This rail guides two blocks that run on balls along a machine bed. Heights are from the bed, side distances from the rail's centreline.

- Bed: shoulder 3.5 mm high, touching the rail 10 mm out. Six M5 x 16 screws, heads 8.5 x 5 mm, pitch 60; end holes 38 and 29 mm from the ends; length 367 mm.
- Balls: 4 mm, rows 9.9 mm out at heights 10.8 and 16.8, touching at 45 degrees, 12 loaded per row and block.
- Load per block: 20 kN down on the upper rows, or 5 kN up or sideways. The races must also bear the block's static rating, 27.76 kN in each of these ways.
- Blocks' ball keepers: underside 18.3 mm high over the rail's middle; they reach in to 7.0 mm between heights 7.6 and 9.5. The blocks' end caps are cut to follow the rail.
- Strip seals: edges 9.05 mm out at height 4.7, to be bent 0.25 mm by a 45 degree face.
- Plugs 2.8 mm high, for 9.5 mm bores, close the screw holes flush.
- Rubber lips, 0.25 mm tight, must slide on from either end.
- Chips and oil mist; 50,000 a year.

One section serves the whole length, so I saw the rail from cold-drawn C45. The holes are drilled while it is soft; then the head is induction hardened, and the head and the foot's sides and underside are ground.

At the static rating each ball carries 27,760 / (24 x 0.707) = 1,640 N. Races of 2.08 mm radius fit closely round the 4 mm balls and spread that load. They are open grooves that a grinding wheel can reach.

The rail is 17.5 mm high, 0.8 mm under the ball keepers. Its waist is 13.2 mm wide, 0.4 mm clear of them on each side. From there the foot widens at 45 degrees, which gives the strip seals their face.

Counterbores 8.5 mm deep bury the 5 mm heads and leave 3.5 mm for the plug. Their floors leave 9 mm under the head, so 7 mm of screw enters the bed. Upwards the screws give out before the races: a block over one screw hangs almost wholly on it, and even a class 12.9 M5 breaks at about 17 kN. Sideways they are overloaded too: the push acts 13.8 mm up, the shoulder holds at most 3.5 mm up and the foot bears at most 9.3 mm from the screws, so 27.76 kN pulls at them with at least 27.76 x 10.3 / 9.3 = 31 kN, while a block's loaded balls span one screw at most. So the 5 kN limit must stand both upwards and sideways, whatever the races' rating. The thinnest wall is 1.85 mm, where the counterbore reaches the waist. Both ends are bevelled 0.45 mm deep over 0.8 mm, more than the lips' 0.25 mm, so the lips climb on.

The model, in CadQuery:

```python
"""Rail.

z is the depth under the blocks' top, which lies 30 mm above the bed; x runs along the rail from midway between
the end holes.
"""

import cadquery as cq
from math import cos, radians, sin

HEIGHT = 30  # block's top to rail's foot
RAIL_W, RAIL_H, WAIST_W = 20, 17.5, 13.2
RAIL_TOP = HEIGHT - RAIL_H
FOOT_H, FOOT_CHAMFER = 4.1, 0.7
RIDGE_H = 2
SLOPE = (RAIL_W - WAIST_W) / 2  # 45 degrees from the waist to the head and to the foot
WAIST_Z = HEIGHT - FOOT_H - SLOPE
HEAD_Z = 16.2  # the ridge of the head, midway between two rows of balls
RAIL_HOLES, RAIL_PITCH, RAIL_HOLE_D = 6, 60, 6
RAIL_ENDS = (38, 29)  # a rail is cut to order, so its ends differ
END_LEAD, END_LEAD_L = 0.45, 0.8  # the ends are chamfered, for the seals and balls to climb
CBORE_D, CBORE_DEPTH, CBORE_MOUTH = 9.5, 8.5, 9.9  # for M5 cap screws
HOLES_X = [(i - (RAIL_HOLES - 1) / 2) * RAIL_PITCH for i in range(RAIL_HOLES)]
RAIL_X0, RAIL_X1 = HOLES_X[0] - RAIL_ENDS[0], HOLES_X[-1] + RAIL_ENDS[1]
BALL_D, CONTACT = 4, 45
RACE_R = 0.52 * BALL_D  # preload and the races' crowning are some microns
ROW_Y, ROW_DZ = 9.9, 3
SIDES = (1, -1)


def rows(outward=0):
    """(y, z) of the four rows of balls, moved along their lines of contact away from the rail."""
    y, dz = ROW_Y + outward * cos(radians(CONTACT)), ROW_DZ + outward * sin(radians(CONTACT))
    return [(i * y, HEAD_Z + j * dz) for i in SIDES for j in SIDES]


RAIL_RACES = rows(RACE_R - BALL_D / 2)


def both_sides(half):
    """A closed outline from its corners at +y."""
    return half + [(-y, z) for y, z in reversed(half)] + half[:1]


def rail_section():
    """Head with four races, waist and foot."""
    side, waist = RAIL_W / 2, WAIST_W / 2
    ridge0, ridge1, foot = HEAD_Z - RIDGE_H / 2, HEAD_Z + RIDGE_H / 2, HEIGHT - FOOT_H
    # each circle starts on its outer side, so that a race is a single arc
    races = [
        cq.Location(cq.Vector(y, z, 0), cq.Vector(0, 0, 1), 0 if y > 0 else 180)
        for y, z in RAIL_RACES
    ]
    return (
        cq.Sketch()
        .polygon(both_sides([
            (side - (ridge0 - RAIL_TOP), RAIL_TOP), (side, ridge0),
            (side, ridge1), (waist, ridge1 + SLOPE), (waist, WAIST_Z),
            (side, foot), (side, HEIGHT - FOOT_CHAMFER),
            (side - FOOT_CHAMFER, HEIGHT)]))
        .push(races)
        .circle(RACE_R, mode="s")
        .reset()
    )


rail = (
    cq.Workplane("YZ", origin=(RAIL_X0, 0, 0))
    .placeSketch(rail_section())
    .extrude(RAIL_X1 - RAIL_X0)
    .faces("<X or >X")
    .edges()
    .chamfer(END_LEAD_L, END_LEAD)  # the longer leg runs along the rail
)

# the screws enter from the rail's top, which faces -z
top = cq.Workplane(cq.Plane(origin=(0, 0, RAIL_TOP), xDir=(1, 0, 0), normal=(0, 0, -1)))
hole_points = [(x, 0) for x in HOLES_X]
result = (
    rail.copyWorkplane(top)
    .pushPoints(hole_points)
    .hole(RAIL_HOLE_D)
    .pushPoints(hole_points)
    .cskHole(CBORE_D, CBORE_MOUTH, 90, CBORE_DEPTH)
)
```
